The control cabinet of a bottling machine has a bent stainless shell that is open at the top. Design the piece that closes it and carries the signal lamp.

- The shell measures 420 mm wide and 228 mm deep outside, in 1.9 mm sheet, and its upright corners are rounded to 3.8 mm.
- Its front is open for the door, with a 19 mm lip down each side. A strip of the same sheet, 18 mm high, joins the lips at the top, flush with them and with the shell's upper edge.
- The lamp has an M22 x 1.5 stem, 14 mm long, with a panel nut 6 mm thick below. Its foot is 90 mm across. It is 250 mm high and weighs 0.36 kg.
- The stem stands 24 mm left of the middle and 118 mm behind the front edge.
- There are 400 V devices inside, and the outside is wiped with water every day, so there may be no open seam.
- One in each machine, 100 a year.

Because of the 400 V below, I want no screwed lid on a gasket that ages. The roof is a flat plate of the shell's own 304, welded on all round.

It has the shell's outside size, 420 by 228 mm, and lies on top of the walls. Plate and wall then meet in an outside corner that one bead fills and a brush makes smooth. The plate's corners are 3.8 mm, the same as the shell's, so nothing sticks out there.

The sheet is 1.9 mm, as thick as the shell, so both edges melt alike. It has only a light lamp to carry, whose 90 mm foot spreads the weight. The plate and the 6 mm nut together use 8 of the stem's 14 mm.

The one hole is 22.5 mm, and the foot covers it. But the foot alone does not seal it: water can creep under it and drip past the stem onto the devices. A flat EPDM ring, 22 mm inside, 90 mm outside like the foot and 2 mm thick, goes under it, so that the foot still rests on its whole width and no gap is left round it; plate, ring and nut then use 10 of the stem's 14 mm. It is the roof's only gasket, and can be changed when the lamp is taken off. It is cut from sheet and fitted with the lamp, so the model below is the plate alone. Outline and hole come off the laser in one go.

The part in FreeCAD (millimetres):

```python
"""Cabinet roof."""

import FreeCAD as App
import Part
from FreeCAD import Vector

GA14 = 1.9


def rect(u0, u1, v0, v1, r, thickness):
    """A flat sheet with rounded corners, its underside at z = 0."""
    blank = Part.makeBox(u1 - u0, v1 - v0, thickness, Vector(u0, v0, 0))
    corners = [e for e in blank.Edges if e.BoundBox.ZLength > thickness / 2]
    return blank.makeFillet(r, corners)


def pierce(sheet, x, y, d, thickness):
    return sheet.cut(Part.makeCylinder(d / 2, thickness + 2, Vector(x, y, -1)))


FRAME_TOP = 160
FRAME_FRONT = -1240
CABINET_WIDE = 420
CABINET_DEEP = 228
CABINET_HIGH = 1830
SKIN = GA14
DOOR_DEEP = 18
DOOR_GAP = 4
CABINET = Vector(0, FRAME_FRONT + DOOR_DEEP + DOOR_GAP, FRAME_TOP)
LIGHT = Vector(-24, -1100, FRAME_TOP + CABINET_HIGH)

roof = rect(-CABINET_WIDE / 2, CABINET_WIDE / 2, 0, CABINET_DEEP, 2 * SKIN, SKIN)
light = LIGHT - CABINET
roof = pierce(roof, light.x, light.y, 22.5, SKIN)  # sealed by a flat EPDM ring, 22 x 90 x 2, under the lamp's foot

result = roof
Part.show(result)
```
